Design the front wheel of a tracked pool robot. It drives the track, and it is itself driven from inside; a brush takes its power from it too.

Measure outward from the outer face of the bearing bush's flange, on the wheel's axis.

- **Bush:** 31.7 mm outside, tapering 0.6° outward. A retaining disc of 44 mm lies at 22.7 mm.
- **Drive pinion:** 12 teeth, axis 44 mm from the wheel's.
- **Brush gear:** 14 teeth, axis 42 mm away on the opposite side. Both are module 2, 20°, profile shift 0.2, taper 0.6° outward, and lie from 0.3 to 12.8 mm. The brush gear's screw head reaches 14.2 mm.
- **Track:** its band lies on a radius of 64 mm. It has teeth 2.5 mm high, 4.2 mm wide at the root, at 9.01 mm along the band's middle (radius 66 mm), from −0.7 to 29.3 mm.
- **Room:** a fixed dish ends at −1.7 mm, but on a radius of 46 mm its screw seats, 14.6 mm wide, end at −1.2 mm, and the screws' heads, 8 mm wide, reach 2.3 mm; a cover begins at 29.9 mm.

Torque is 4 N m, 6 N m at peak, at 28 rpm, in sandy pool water. 60,000 a year.

Both gears sit inside the wheel at 44 and 42 mm, so one internal ring of 56 teeth serves them: 2 × (56 − 12)/2 = 44 and 2 × (56 − 14)/2 = 42. At 6 N m the tooth force is 6/0.056 = 107 N.

The wheel is moulded in PBT with 30% glass, which is stiff and hardly swells in water. The core forms the ring gear, with 0.6° of draft.

The drum has 46 grooves, since 2π × 66/9.01 = 46. Between their floor and the gear's tooth roots 2.4 mm of wall remains. Extra backlash leaves room for sand.

A 3 mm web stands outboard of the gears, 2.1 mm clear of the brush gear's screw head. Four windows turn it into four spokes and let sand and water out, and two ribs stiffen each spoke. The hub is 22 mm long, which leaves 0.7 mm of end play between flange and disc.

The part in build123d (millimetres):

```python
"""Wheel. Its axis is z, which points outward; the outer face of the bush's flange, from which the brief measures, lies at z = 163.7."""

import math
from functools import cache
from build123d import *

Z = Vector(0, 0, 1)
WALL = 3
DRAFT = 0.6
WIDTH = 400
TRACK_W = 37
TRACK_X = WIDTH / 2 - TRACK_W
WHEEL_R = 70
TRACK_RIB, TRACK_BAND, TRACK_TOOTH = 2, 4, 2.5
WHEEL_TEETH = 46
TOOTHED_W = 30
HUB_BORE = 32
HUB_END = 186
MODULE, SHIFT, BACKLASH = 2, 0.2, 0.35
RING_TEETH = 56
GEAR_X = 164
WEB_X = 180


def tan(degrees):
    return math.tan(math.radians(degrees))


def polar(r, degrees):
    return r * math.cos(math.radians(degrees)), r * math.sin(math.radians(degrees))


def level(z):
    """A plane at a height: sketches in x, y."""
    return Plane.XY.offset(z)


def rect(w, h, u=0, v=0):
    return [(u - w / 2, v - h / 2), (u + w / 2, v - h / 2), (u + w / 2, v + h / 2), (u - w / 2, v + h / 2)]


def inset(points, by, closed=True):
    """The corners of an anticlockwise outline, moved inward; by is one distance, or one for each corner."""
    p, out = [Vector(*q) for q in points], []
    for i, q in enumerate(p):
        ways = [(b - a).normalized() for a, b, there in ((p[i - 1], q, closed or i > 0), (q, p[(i + 1) % len(p)], closed or i < len(p) - 1)) if there]
        a, b = Z.cross(ways[0]), Z.cross(ways[-1])
        q = q + (a + b) * ((by[i] if isinstance(by, list) else by) / (1 + a.dot(b)))
        out.append((q.X, q.Y))
    return out


def outline(points, r=0):
    """A closed wire through corners, rounded by r: one radius, or one for each corner."""
    p, ends, edges = [Vector(*q) for q in points], [], []
    for i, q in enumerate(p):
        radius = r[i] if isinstance(r, list) else r
        a, b = (p[i - 1] - q).normalized(), (p[(i + 1) % len(p)] - q).normalized()
        half = math.acos(max(-1, min(1, a.dot(b)))) / 2
        ends.append([q + a * (radius / math.tan(half)), q + (a + b).normalized() * (radius / math.sin(half) - radius), q + b * (radius / math.tan(half))] if radius else [q])
    for this, after in zip(ends, ends[1:] + ends[:1]):
        edges += [Edge.make_three_point_arc(*this)] if len(this) > 1 else []
        edges.append(Edge.make_line(this[-1], after[0]))
    return Wire(edges)


def slab(plane, points, length, draft=0, r=0):
    """An anticlockwise outline drawn out from a plane, along its normal or against it; it narrows by the draft."""
    if not draft:
        return Solid.extrude(Face(plane * outline(points, r)), plane.z_dir * length)
    by = abs(length) * tan(draft)
    far = [v and max(v - by, 0.3) for v in r] if isinstance(r, list) else r and max(r - by, 0.3)
    return Solid.make_loft([plane * outline(points, r), plane.offset(length) * outline(inset(points, by), far)], ruled=True)


def peg(at, way, d, length, draft=0):
    """A round pin or hole from a point along a direction; it narrows by the draft."""
    plane = Plane(at, z_dir=way)
    return Solid.make_cone(d / 2, d / 2 - length * tan(draft), length, plane) if draft else Solid.make_cylinder(d / 2, length, plane)


def spun(shape, angles):
    return [shape.rotate(Axis.Z, a) for a in angles]


def mouth(at, way, d, wide=0.6, deep=0.6):
    """The lead-in chamfer of a bore that runs from a point along a direction."""
    return Solid.make_cone(d / 2 + wide, d / 2 - wide / 2, 1.5 * deep, Plane(at, z_dir=way))


def gear(z, teeth, width, draft=0, internal=False, shift=SHIFT):
    """An involute spur gear with a tooth on +x, or the room inside a ring gear. It narrows by the draft from z."""
    pitch, pressure = MODULE * teeth / 2, math.radians(20)
    base, involute = pitch * math.cos(pressure), lambda a: math.tan(a) - a
    root, tip = (pitch + MODULE * (shift + k) for k in ((-0.75, 1.2) if internal else (-1.2, 1)))
    thick = MODULE * (math.pi / 2 + 2 * shift * math.tan(pressure)) + (BACKLASH if internal else -BACKLASH) / 2

    def section(height, less):
        radii = [root - less + (tip - root) * k / 4 for k in range(5)]
        half = [math.degrees(thick / (2 * pitch) + involute(pressure) - involute(math.acos(min(base / r, 1))) - less / base) for r in radii]
        flanks = [[Vector(*polar(r, 360 * k / teeth + s * h), height) for r, h in list(zip(radii, half))[::-s]] for k in range(teeth) for s in (-1, 1)]
        return Wire([e for a, b in zip(flanks, flanks[1:] + flanks[:1]) for e in (Edge.make_spline(a), Edge.make_line(a[-1], b[0]))])

    return Solid.make_loft([section(z, 0), section(z + width, width * tan(draft))], ruled=True) if draft else Solid.extrude(Face(section(z, 0)), Z * width)


def toothed_rim(radius, teeth, z=GEAR_X - 0.5):
    """A wheel's drum from z outward, with a groove on +x for the track's teeth."""
    tip = radius - TRACK_RIB - TRACK_BAND
    root = tip - TRACK_TOOTH - 0.3
    corners = [polar(r, 360 * k / teeth + math.degrees(across / r)) for k in range(teeth) for r, across in ((tip, -2.6), (root, -1.6), (root, 1.6), (tip, 2.6))]
    return slab(level(z), corners, TRACK_X + TOOTHED_W - 0.5 - z, DRAFT)


@cache
def make_wheel():
    window = [polar(23, 29), polar(51, 15), polar(53, 45), polar(51, 75), polar(23, 61)]
    with BuildPart() as wheel:
        add(toothed_rim(WHEEL_R, WHEEL_TEETH))
        add([gear(GEAR_X - 0.5, RING_TEETH, WEB_X - GEAR_X + 0.5, DRAFT, internal=True), peg((0, 0, WEB_X + WALL), Z, 115.6, 12, -DRAFT)], mode=Mode.SUBTRACT)
        add([peg((0, 0, WEB_X + 1), -Z, HUB_BORE + 5.6, WEB_X + 1 - GEAR_X, DRAFT), peg((0, 0, WEB_X + 1), Z, HUB_BORE + 5.6, HUB_END - WEB_X - 1, DRAFT)])
        add(spun(slab(level(WEB_X + 1), rect(40.5, 2, 38, 0), WALL + 1.5, DRAFT), [a + k for a in range(0, 360, 90) for k in (-8, 8)]))
        add([peg((0, 0, GEAR_X), Z, HUB_BORE, 30, DRAFT), mouth((0, 0, GEAR_X), Z, HUB_BORE), *spun(slab(level(WEB_X), window, WALL, r=[3, 5, 40, 5, 3]), range(0, 360, 90))], mode=Mode.SUBTRACT)
    return wheel.part


result = make_wheel()
```
